Two small gear motors turn two valves in a damper's block. This part carries the motors under the block's flat lower face. Datum: the cylinder's axis, x to the rear, y across.

- Cylinder: 34 mm diameter at the block, 33.2 mm below it, where it passes beside the part.
- Valves and motors at x 24.5, y ±11.5. Each motor has a 4 mm boss, a shaft 8 mm long, and two M1.6 threads at ±4.5 mm in y.
- The valves' drive slots start 0.5 mm above the face and are 3.8 mm deep.
- Each valve pushes down with up to 46 N.
- Two 2 mm pins stand 2 mm out of the face at x 29.3, y ±13.75.
- Block threads: M2.5 at x 13.3, y ±15.7.
- A cover with a rim 13.8 × 38.4 mm, centred at x 24.5, seals below; its M3 screw is at y 0.
- Room: y ±21, x up to 32.
- 8,000 a year.

What matters is that motors and valves line up; the outline is free. So the plate is blanked from 5052-H32 strip, and all holes are drilled and reamed afterwards in one set-up.

It is 4 mm thick. Half of the 8 mm shaft then stands above the face, with 3.5 mm in the valve's slot. The motors' bosses fit 4.02 mm holes, and the two pins enter blind 2.02 mm holes, which locate the plate on the block.

The motors' screws go in from above. Their heads are sunk 2.5 mm, because the block covers them, and 1.5 mm of plate stays under each.

The valves push at x 24.5 and the two M2.5 screws hold at 13.3, so the plate pries on its front edge at x 9: 92 N × 15.5 ÷ 4.3 = 332 N, or 166 N a screw, which M2.5 bears easily.

The front is cut to 17.1 mm radius round the cylinder. The rear ends at 31.4 mm, flush with the cover's rim, and the cover's screw has an M3 thread.

CAD program (OpenSCAD, mm):

```openscad
// Motor plate.

$fn = 96;

TUBE_OD = 34;
VALVE_X = 24.5;
VALVE_Y = 11.5;
SPOOL_FLANGE_R = 5.3;
STOP_PIN_D = 2;
STOP_PIN_SINK = 2;
PLATE = 4;
PLATE_FRONT = 9;
PLATE_REAR = 31.4;
PLATE_HALF = 20;
PLATE_SCREW = [13.3, 15.7];
MOTOR_SCREWS = 9;
SIDES = [-1, 1];
eps = 0.01;

function polar(r, angle, centre = [0, 0]) = centre + r * [cos(angle), sin(angle)];

VALVE_ANGLE = atan2(VALVE_Y, VALVE_X);

// The room that a twist drill leaves, from z = 0 down.
module drill_point(d, depth) {
    rotate_extrude()
        polygon([[0, eps], [d / 2, eps], [d / 2, -depth], [0, -depth - 0.3 * d]]);
}

MOTOR_AT = [for (side = SIDES) [VALVE_X, side * VALVE_Y]];
STOP_PIN_AT = [for (side = SIDES) polar(SPOOL_FLANGE_R, side * VALVE_ANGLE, [VALVE_X, side * VALVE_Y])];
PLATE_SCREW_AT = [for (side = SIDES) [PLATE_SCREW[0], side * PLATE_SCREW[1]]];
MOTOR_SCREW_AT = [for (at = MOTOR_AT, side = SIDES) at + [0, side * MOTOR_SCREWS / 2]];
MOTOR_BOSS_HOLE = 4.02;
MOTOR_SCREW_HOLE = 1.8;
MOTOR_SCREW_SEAT = 3.4;
MOTOR_SCREW_SINK = 2.5;
PLATE_SCREW_HOLE = 2.9;

module hole(d) {
    translate([0, 0, -PLATE - eps])
        cylinder(d = d, h = PLATE + 2 * eps);
}

module counterbore_hole(d, seat, sink) {
    hole(d);
    translate([0, 0, -sink])
        cylinder(d = seat, h = sink + eps);
}

module plate_outline() {
    offset(r = 1.5) offset(delta = -1.5)
        difference() {
            translate([PLATE_FRONT, -PLATE_HALF])
                square([PLATE_REAR - PLATE_FRONT, 2 * PLATE_HALF]);
            circle(r = TUBE_OD / 2 + 0.1);
        }
}

// The two stop pins locate it on the block, where it is bedded in non-setting sealant, and each motor's boss fits it closely
module plate() {
    difference() {
        translate([0, 0, -PLATE])
            linear_extrude(PLATE)
                plate_outline();
        for (at = MOTOR_AT)
            translate(at) hole(MOTOR_BOSS_HOLE);
        for (at = MOTOR_SCREW_AT)
            translate(at) counterbore_hole(MOTOR_SCREW_HOLE, MOTOR_SCREW_SEAT, MOTOR_SCREW_SINK);
        for (at = PLATE_SCREW_AT)
            translate(at) hole(PLATE_SCREW_HOLE);
        translate([VALVE_X, 0]) hole(3);
        for (at = STOP_PIN_AT)
            translate(at) drill_point(STOP_PIN_D + 0.02, STOP_PIN_SINK + 0.7);
    }
}

plate();
```
